This is the visible lid of a medical laser cabinet. A column and a screen stand rise through it, and it carries two controls.

Datum: column axis; x along the cabinet, y to the rear.
- Cabinet middle at x −339, y 140. Flat side panels lie 250 mm either side of it and are 908 long; bowed end walls reach 507 from it.
- Top face 22 mm above a steel deck. Panels and end walls stop 21 mm below that face.
- Clear a fixed column of 192 diameter at 0/0 and a 50 diameter stand at 55/180.
- Take 22 mm panel controls (22.5 holes) at 65/305 and 62/245.
- Supports can stand anywhere on the deck except in its opening, which runs from x −660 to −240 and from y −30 to 310. The deck also has a 28 hole under each control, for its barrel.
- Wiped with disinfectant; flame-retardant.
- 60 a year, with cheap tooling.

At 60 a year a shallow lid over a metre long does not earn an injection mould, so it is vacuum-formed in flame-retardant ABS, then routed and painted.

The tray is 20 deep, which leaves 1 mm above the panels. It is 514 wide, 7 past each panel, and 1,044 long over its bowed ends, 15 past each end wall. The corner radius is 20, which covers the tips of the panels by 1.3; a radius of 30 would leave them 0.3 bare. The sides have 4 degrees of draft so that it leaves the tool. The 9 mm outer edge radius keeps the sheet from thinning there and is easy to wipe.

The wall is 4.5 mm. With supports on the deck below, it does not have to span the cabinet, only the deck's opening of 420 by 340. The openings for column and stand are 194 and 52, 1 mm clear all round, which takes up the scatter of a formed part. Left open, both gaps would let disinfectant run onto the deck and down its openings to the electronics. Neither column nor stand turns, so a bead of neutral-cure silicone closes each gap once they are in, smoothed to a fillet that wipes clean. It has to be cut before the lid can come off. All four openings are routed face down in one setting, so their spacing does not depend on the forming.

The model, in build123d:

```python
"""Top cover. Drawn face down, as it is trimmed: the origin is the cabinet's middle on the top face, with x along the cabinet, y to the front and z down."""

import math
from build123d import *

UP = (0, 0, 1)
CUT = Mode.SUBTRACT


def level(spots, z):
    return [(x, y, z) for x, y in spots]


CAB_X, CAB_Y = -339, 140  # its middle
TOP_DEPTH = 20
TOP_WALL = 4.5
TOP_EDGE = 9
TOP_LENGTH, TOP_WIDTH, TOP_BOW, TOP_BOW_R, TOP_CORNER = 906, 514, 126, 500, 20  # a corner radius above 28 would bare the panels' tips
STOP_AT, KEY_AT = (65, 305), (62, 245)
PANEL_BORE = 22.5
COLUMN_BASE_D = 192
STAND_AT = (55, 180)
HUB_D = 50


def outline(points, inset=0):
    """A face through corners (x, y) or (x, y, radius), counter-clockwise; with radii all round it can be drawn in by inset."""
    turns = []
    for k, p in enumerate(points):
        a, b, c = (Vector(*q[:2]) for q in (points[k - 1], p, points[(k + 1) % len(points)]))
        if len(p) == 2:
            turns.append((b, b, b))
            continue
        u, v = (b - a).normalized(), (c - b).normalized()
        side = math.copysign(1, u.cross(v).Z)
        m, n = Vector(-u.Y, u.X) * side, Vector(-v.Y, v.X) * side
        centre, r = b + (m + n) * (p[2] / (1 + m.dot(n))), p[2] - side * inset
        turns.append((centre - m * r, centre - (m + n).normalized() * r, centre - n * r))
    edges = []
    for before, turn in zip(turns[-1:] + turns, turns):
        if (turn[0] - before[2]).length > 1e-5:
            edges.append(Edge.make_line(before[2], turn[0]))
        if (turn[0] - turn[2]).length > 1e-5:
            edges.append(Edge.make_three_point_arc(*turn))
    return Face(Wire(edges))


def slab(face, low, high, mode=Mode.ADD, plane=Plane.XY, taper=0):
    extrude(plane.offset(low) * face, high - low, dir=plane.z_dir, taper=taper, mode=mode)


def rods(d, spots, way, length, mode=Mode.ADD):
    add([Solid.make_cylinder(d / 2, length, Plane(p, z_dir=way)) for p in spots], mode=mode)


def holes(d, spots, way, depth):
    rods(d, spots, way, depth, CUT)


def through(d, spots, t):
    holes(d, level(spots, 0), UP, t)


def tray(face_at, depth, wall, edge, draft):
    """A formed tray with its floor on z = 0, open above; face_at(inset) gives the outline of its rim."""
    with BuildPart() as part:
        add(tray_outside(face_at, depth, wall, edge, draft))
        add(tray_outside(face_at, depth, wall, edge, draft, 1, wall), mode=CUT)
    return part.part


def tray_outside(face_at, depth, wall, edge, draft, past=0, inset=0):
    with BuildPart() as part:
        slab(face_at((depth - inset) * math.tan(math.radians(draft)) + inset), inset, depth + past, taper=-draft)
        fillet(part.edges().group_by(Axis.Z)[0], edge - inset)
    return part.part


def top_plan(inset):
    x, y = TOP_LENGTH / 2, TOP_WIDTH / 2
    return outline([(-x, -y, TOP_CORNER), (x, -y, TOP_CORNER), (x + TOP_BOW, 0, TOP_BOW_R), (x, y, TOP_CORNER), (-x, y, TOP_CORNER), (-x - TOP_BOW, 0, TOP_BOW_R)], inset)


TOP_FORM = (top_plan, TOP_DEPTH, TOP_WALL, TOP_EDGE, 4)
# The gaps round column and stand are closed with silicone once both are in.
TOP_OPENINGS = [(d, (x - CAB_X, CAB_Y - y)) for d, (x, y) in ((COLUMN_BASE_D + 2, (0, 0)), (HUB_D + 2, STAND_AT), (PANEL_BORE, STOP_AT), (PANEL_BORE, KEY_AT))]

with BuildPart() as part:
    add(tray(*TOP_FORM))
    for d, spot in TOP_OPENINGS:
        through(d, [spot], TOP_WALL + 1)

result = part.part
```
